When the lift spring of a prosthetic elbow pushes back on its adjusting gear with up to 0.23 N m, this piece, fixed to the gear's shaft, must spread a wrap spring against its housing so that nothing turns. Measured from the housing's floor, the shaft offers a 4.2 mm square, its corners trimmed to 5.5 mm diameter, from 0.1 to 5.8 mm; the wrap spring is 18.2 mm inside, and its two tangs, 1.4 mm deep, lie on either side of the axis along a line 1.7 mm from it, their tips 9.8 mm apart, at 0.2 to 1.2 mm and 4.8 to 5.8 mm. A claw works on the tangs' other side, from a radius of 4.5 mm outward, under a flange at 6 mm; only one tang may be loaded at a time, with 12° free at the other. Yearly need: 150.

The cam must push either tang from one side and keep out of the claw's way on the other. One outline does both over the whole height, so it is milled from 42CrMo4 and the square is broached.

A hub of 4 mm radius passes inside the claw with 0.5 mm to spare. From it a single lug spreads to 8.7 mm radius, 0.4 mm short of the wrap spring. One flank lies against the loaded tang; the other stands back by 12°, so that the two tangs are never pushed together. The length is 5.7 mm, which reaches both tangs and stays 0.2 mm under the flange.

The square hole is 4.25 mm with 0.5 mm corner radii, which the trimmed shaft allows; the hub keeps 1.2 mm of wall at the corners. Fillets of 1.05 mm join lug and hub.

CAD program (build123d, mm):

```python
"""Brake cam. When the lift spring pushes back, its lug spreads the wrap spring against the bore. The housing's floor lies at Z = 20."""

import math
from build123d import *

WIRE_DEPTH = 1.4
TANG_R = 1.7
TANG_SLACK = 12
CAM, CAM_SQUARE, CAM_HUB_R, CAM_R, CAM_FILLET = (20.1, 25.8), 4.2, 4, 8.7, 1.05
SQUARE_PLAY = 0.05
CAM_SQUARE_R = 0.5
SUBTRACT, INTERSECT = Mode.SUBTRACT, Mode.INTERSECT


def polar(r, angle):
    return r * math.cos(math.radians(angle)), r * math.sin(math.radians(angle))


def corners(sketch):
    """The inside corners of the sketch being built: those that have more metal than air round them."""
    face = sketch.face()
    share = lambda v: sum(face.is_inside(Vector(v) + polar(0.02, a)) for a in range(1, 360, 6)) / 60
    return [v for v in sketch.vertices() if share(v) > 0.52]


def tang_side(way, play=0):
    """The room on the claw's side of the wrap spring's tangs (way 1) or on the cam's (-1): it touches the loaded tang, and stands back from the other."""
    with BuildSketch() as room:
        for turn, mode in ((0, Mode.ADD), (way * TANG_SLACK, INTERSECT)):
            with Locations(Rot(Z=turn) * Pos(Y=way * (WIRE_DEPTH / 2 + play + 10) - TANG_R)):
                Rectangle(40, 20, mode=mode)
    return room.sketch


with BuildPart() as cam:
    with BuildSketch(Plane.XY.offset(CAM[0])) as outline:
        Circle(CAM_R)
        add(tang_side(-1), mode=INTERSECT)
        Circle(CAM_HUB_R)
        fillet(corners(outline), CAM_FILLET)
        RectangleRounded(CAM_SQUARE + SQUARE_PLAY, CAM_SQUARE + SQUARE_PLAY, CAM_SQUARE_R, mode=SUBTRACT)
    extrude(amount=CAM[1] - CAM[0])

result = cam.part
```
